Four of these join a steel cover to a cable channel; each must latch, release and act as a hinge. Datum: the pivot axis.

- Pivot: two 6 mm bars in line, 5 mm gap between. Flats: 0.75 deep facing outward; 0.2 deep facing 68° from rearward toward the channel. For 3 mm beside the gap only the outer half remains, ending 0.5 mm past the axis.
- Cover: 1.34 mm coated, nominal back face 8.3 mm forward. Its notch, 22.6 wide, ends 1.95 mm outward of the axis. A 9.4 × 4.1 mm hole is centred 11.75 mm toward the channel.
- Nothing beyond 5 mm outward when shut.
- Motion: 124° to a stop, where the cover's edge levers the clip off its bars.
- Two clips release at 30 N or less, and hold up 3.7 N acting 40 mm from the axis.
- V-0 wanted, indoors.

Make 80,000 a year.

A hook that snaps and rubs for years wants a springy, slippery plastic, so the clip is moulded in acetal. It is only HB, so the V-0 wish is missed. One section along the hinge axis, with half a degree of draft, leaves the mould without slides.

A fixed jaw lies on the channel side of the bars and a 2 mm hook outside. Shut, the hook's nose lifts about 0.4 mm to pass the deep flat; a full round would need 1.2 mm. A bead on the hook brakes on the round and settles on the shallow flat when open. Release force and hold are to be tested.

A pointed key, 4 mm wide, enters the gap and stops sideways sliding. A lug, 9 mm wide, turns under the half-bars and resists the levering at the stop.

The pad and back leg straddle the cover in a 1.5 mm slot. A bead pinches the sheet, and a square-faced barb locks in its hole.

CAD program (FreeCAD, mm):

```python
"""Hinge clip."""

import FreeCAD as App
import Part
from FreeCAD import Vector
from math import acos, atan2, cos, degrees, hypot, radians, sin, sqrt, tan

STEM_Y = -55
STEM_RISE = 1  # the stems that carry the bars rise by this toward the channel, from STEM_Y to NOSE_Y
NOSE_Y = -95
PIVOT_Y = -100.5
PIVOT_Z = 5
TIP_Z = 0.5
COVER_Y = -110
COVER_T = 1.2
CLIP_W, CLIP_H, LEG, CLIP_R, CLIP_DRAFT = 22, 22, 2.3, 0.5, 0.5
GRIP, PINCH_Z = 1.5, 20  # slot for the coated cover, and the bead in it that presses the cover onto the pad
HOOK_T, HOOK_BORE = 2, 6  # in the gap between two bars; the draft opens the bore by 0.1 to 0.2 where they run
HOOK_Y, HOOK_WRAP = -0.7, 36  # from here the hook curls behind the bar by this angle; a shut pair lets go at about 24 N
BEAD_Y, BEAD_Z, BEAD_R = 1.3, -2.7, 0.6  # rides on the round of the bar: a pair brakes with about 140 N mm, and holds the cover open with 350
LIP_R, LIP_RISE, LIP_L = 2.5, 11, 5
JAW_T, JAW_L, JAW_LEAD = 2.3, 4, 3  # the fixed jaw is flat until past the hook's nose, then leads in
CRADLE_T, CRADLE_H = 1.6, 1.5  # on the fixed jaw; the bead seats the bar in it
KEY_W, KEY_NOSE, KEY_REACH = 4, 0.8, 1  # a pointed key stands between two tips and keeps the cover from sliding
LUG_W, LUG_L, LUG_PLAY = 9, 1, 0.25  # turns under the two tips and takes the pull of the open cover's stop
BARB_Z, BARB_W, BARB_L, BARB_H = 15, 8, 3.5, 0.9  # behind the pad; snaps into the cover
STAND_OFF = PIVOT_Y - COVER_Y - COVER_T  # from the pivot to the back of the cover
GRIP_Y = COVER_Y + GRIP / 2 - PIVOT_Y  # middle of the clip's slot, from the pivot; the pad lies on the cover
STEM_TILT = atan2(STEM_RISE, STEM_Y - NOSE_Y)
STEM_OFF = (PIVOT_Z - (STEM_Y - PIVOT_Y) * tan(STEM_TILT)) * cos(STEM_TILT)  # from the pivot to the stem's outer face
SWING = degrees(atan2(STAND_OFF, PIVOT_Z) + acos(STEM_OFF / hypot(STAND_OFF, PIVOT_Z)) - STEM_TILT)  # until the cover's edge meets the stems

bore, toe = HOOK_BORE / 2, JAW_L + JAW_LEAD


def polar(center, radius, angle):
    """The point at a radius and an angle in degrees from a center."""
    return center[0] + radius * cos(radians(angle)), center[1] + radius * sin(radians(angle))


def arc(center, radius, start, end):
    """Start, middle and end of an arc between two angles in degrees."""
    return [polar(center, radius, angle) for angle in (start, (start + end) / 2, end)]


def joined(x, pieces):
    """The closed wire at x through single points and arcs (y, z), with lines between them."""
    edges = []
    for piece, following in zip(pieces, pieces[1:] + pieces[:1]):
        points = [Vector(x, y, z) for y, z in piece]
        if len(points) == 3:
            edges.append(Part.Arc(*points).toShape())
        start = Vector(x, *following[0])
        if points[-1].distanceToPoint(start) > 1e-6:
            edges.append(Part.LineSegment(points[-1], start).toShape())
    return Part.Wire(edges)


def section(x, d):
    """Outline of the clip at x, with every side drawn in by d."""
    # pad and back leg, astride the cover
    pad, leg = GRIP_Y - GRIP / 2 - LEG + d, GRIP_Y + GRIP / 2 + LEG - d
    slot = GRIP / 2 + d
    slot_z = LEG - PIVOT_Z + GRIP / 2
    bottom, top = -PIVOT_Z + d, CLIP_H - PIVOT_Z - d
    # radii of the outer and inner corners
    outer, inner = CLIP_R - d, CLIP_R + d
    # fixed jaw, with a lead-in, and a cradle that stands clear of the back leg
    back, cradle = -bore - CRADLE_T + d, -CRADLE_H + d
    jaw, jaw_top = bore + d, bore + JAW_T - d
    tip = (-sqrt((jaw + outer)**2 - (cradle + outer)**2), cradle + outer)  # center of the rounded tip
    tip_angle = degrees(atan2(-tip[1], -tip[0]))
    lead = atan2(JAW_T / 2, JAW_LEAD)
    # sprung hook, with a flared lip
    curl, flare, half = HOOK_WRAP - 90, 90 - LIP_RISE, HOOK_T / 2 - d
    hook = (HOOK_Y, 0)
    nose = polar(hook, bore + HOOK_T / 2 + LIP_R, curl)
    lip = polar(polar(nose, LIP_R, flare), LIP_L, -LIP_RISE)

    return joined(x, [
        arc((pad + outer, bottom + outer), outer, 180, 270),
        arc(hook, bore + HOOK_T / 2 + half, -90, curl),
        arc(nose, LIP_R - half, curl + 180, flare),
        arc(lip, half, flare - 180, flare),
        arc(nose, LIP_R + half, flare, curl + 180),
        arc(hook, jaw, curl, -90),
        arc((leg + inner, -jaw + inner), inner, 270, 180),
        arc((leg + inner, jaw - inner), inner, 180, 90),
        arc((back - inner, jaw - inner), inner, 90, 0),
        arc((back + outer, cradle + outer), outer, 180, 270),
        arc(tip, outer, -90, tip_angle),
        arc((0, 0), jaw, tip_angle + 180, 90),
        [(JAW_L - d * tan(lead / 2), jaw)],
        [(toe - d, bore + JAW_T / 2 + d * (1 - sin(lead)) / cos(lead))],
        [(toe - d, jaw_top)],
        arc((leg + inner, jaw_top + inner), inner, 270, 180),
        arc((leg - outer, top - outer), outer, 0, 90),
        arc((GRIP_Y + slot + outer, top - outer), outer, 90, 180),
        arc((GRIP_Y, slot_z), slot, 0, -180),
        arc((GRIP_Y - slot - outer, top - outer), outer, 0, 90),
        arc((pad + outer, top - outer), outer, 90, 180),
    ])


def drafted(points, length):
    """Prism from x = 0 on a convex outline (y, z), narrowing by the draft."""
    base = [Vector(0, y, z) for y, z in points]
    d = length * tan(radians(CLIP_DRAFT))
    end = []
    for i, corner in enumerate(base):
        u = (corner - base[i - 1]).normalize()
        v = (base[(i + 1) % len(base)] - corner).normalize()
        end.append(corner + (v - u) * (d / u.cross(v).Length) + Vector(length, 0, 0))
    return Part.makeLoft([Part.makePolygon(base + base[:1]), Part.makePolygon(end + end[:1])], True, True)


# one half of the clip, narrowing from the middle to the side
inset = CLIP_W / 2 * tan(radians(CLIP_DRAFT))
clip = Part.makeLoft([section(0, 0), section(CLIP_W / 2, inset)], True, True)

# beads in the slot and on the hook
for y, z in [(GRIP_Y - GRIP / 2 + COVER_T + BEAD_R, PINCH_Z - PIVOT_Z), (BEAD_Y, BEAD_Z)]:
    clip = clip.fuse(Part.makeCone(BEAD_R, BEAD_R - inset, CLIP_W / 2, Vector(0, y, z), Vector(1, 0, 0)))

# lug beside the key: its face lies under the tips when the cover is open
lean, top, foot = radians(180 - SWING), TIP_Z + LUG_PLAY, bore + JAW_T / 2
apex = top / tan(lean / 2)
lug = drafted(
    [(apex, top), (apex + LUG_L, top), (toe - CLIP_R, foot), (apex + (foot - top) / tan(lean), foot)],
    LUG_W / 2,
)

# barb behind the pad
barb = drafted([(-BARB_H, 0), (BARB_H, 0), (BARB_H, BARB_H), (-BARB_H, 2 * BARB_L - BARB_H)], BARB_W / 2)
barb.translate(Vector(0, GRIP_Y - GRIP / 2, BARB_Z - PIVOT_Z))

clip = clip.fuse(lug).fuse(barb).removeSplitter()
clip = clip.fuse(clip.mirror(Vector(0, 0, 0), Vector(1, 0, 0))).removeSplitter()

# key on the fixed jaw
outline = [
    Vector(x, y, -KEY_REACH)
    for x, y in [
        (-KEY_W / 2, -KEY_REACH), (KEY_W / 2, -KEY_REACH), (KEY_W / 2, JAW_L),
        (KEY_NOSE / 2, toe - CLIP_R / 2), (-KEY_NOSE / 2, toe - CLIP_R / 2), (-KEY_W / 2, JAW_L),
    ]
]
key = Part.Face(Part.makePolygon(outline + outline[:1])).extrude(Vector(0, 0, KEY_REACH + bore + JAW_T / 2 + 0.1))

result = clip.fuse(key).removeSplitter()
Part.show(result)
```
